On the side of a small diffusion pump stands an upright condenser pot, 25.4 mm outside and 23 mm in bore. We need the part that closes its top, carries the backing line and keeps oil droplets out of that line.

Take the pot's rim as height 0. Gas and oil vapour enter through a 10 mm bore centred 36.5 mm below it. They blow away from the pump and strike the far wall. The way out must be no tighter than that bore.

The backing line joins at a KF16 flange face at 14.5 mm: rim 30 x 3 mm, back at 15°. Its centring ring has a lip 17 mm across and 2 mm long. The clamp has a 22 mm bore and reaches down to 9 mm.

A hose above can pull sideways with 50 N at 118 mm. The inside is under vacuum and must be helium tight. Make 1,500 a year.

The gas must turn before it leaves, so that droplets hit metal first. A 16 mm stem hangs 16 mm into the pot and ends in a closed shelf, 3 mm thick. Above the shelf, half the stem is milled away over 10.5 mm. This window faces the pump, since the incoming jet strikes the opposite wall.

Below the neck, the passages stay wider than the 10 mm bore's 79 mm². The ring round the stem has 214 mm², and the window opens 10 x 10.5 mm of the bore, or 105 mm².

The hose pull is hardest on the neck, 14 mm outside and 10 mm inside. At the lid, 50 N × 116 mm over 199 mm³ gives 29 MPa, against a yield of about 170 MPa for annealed 304L. The neck also leaves 4 mm a side inside the clamp.

A 22.9 mm spigot, 2 mm deep, centres the head in the pot for brazing. The flange has a 17.2 x 2.5 mm recess for the centring ring. All but the window is turned.

The part in build123d (millimetres):

```python
"""Condenser head."""

from math import radians, tan
from build123d import *

KF_RIM = 3
KF_SLOPE = tan(radians(15))
KF16_D = 30
KF16_RECESS = 17.2
KF16_DEEP = 2.5
SLIP = 0.1
FORE_Z = 130
FORE_BORE = 10
POT_D, POT_Z, POT_H = 25.4, 69.5, 46
LID_Z, LID_T, NECK_D = POT_Z + POT_H, 2, 14
POT_BORE, STEM_D, STEM_L = 23, 16, 16
SHELF_T, WINDOW_H = 3, 10.5
SEAT = 2
UP = (Align.CENTER, Align.CENTER, Align.MIN)


def kf_back(rim_d, d):
    """Thickness of a clamp flange at the diameter d."""
    return KF_RIM + (rim_d - d) / 2 * KF_SLOPE


def section(outside, inside=()):
    """Half section from two (radius, height) contours that both run upward."""
    with BuildSketch(Plane.XZ) as half:
        Polygon(*outside, *reversed(inside), align=None)
    return half.sketch


HEAD_H = FORE_Z - LID_Z
HEAD_BELOW = [(STEM_D / 2, -STEM_L), (STEM_D / 2, -SEAT), ((POT_BORE - SLIP) / 2, -SEAT), ((POT_BORE - SLIP) / 2, 0),
              (POT_D / 2 - 0.3, 0), (POT_D / 2 - 0.3, LID_T)]
HEAD_NECK = [(NECK_D / 2, LID_T), (NECK_D / 2, HEAD_H - kf_back(KF16_D, NECK_D)), (KF16_D / 2, HEAD_H - KF_RIM)]

with BuildPart() as head:  # KF16 flange over a baffle shelf
    revolve(section(HEAD_BELOW + HEAD_NECK + [(KF16_D / 2, HEAD_H)], [(0, -STEM_L), (0, HEAD_H)]), Axis.Z)
    with Locations((0, 0, HEAD_H)):
        CounterBoreHole(FORE_BORE / 2, KF16_RECESS / 2, KF16_DEEP, HEAD_H + STEM_L - SHELF_T)
    with Locations((-STEM_D / 2, 0, SHELF_T - STEM_L)):
        Box(STEM_D, STEM_D, WINDOW_H, align=UP, mode=Mode.SUBTRACT)  # window toward the pump (-X), away from the wall that the jet strikes

result = head.part
```
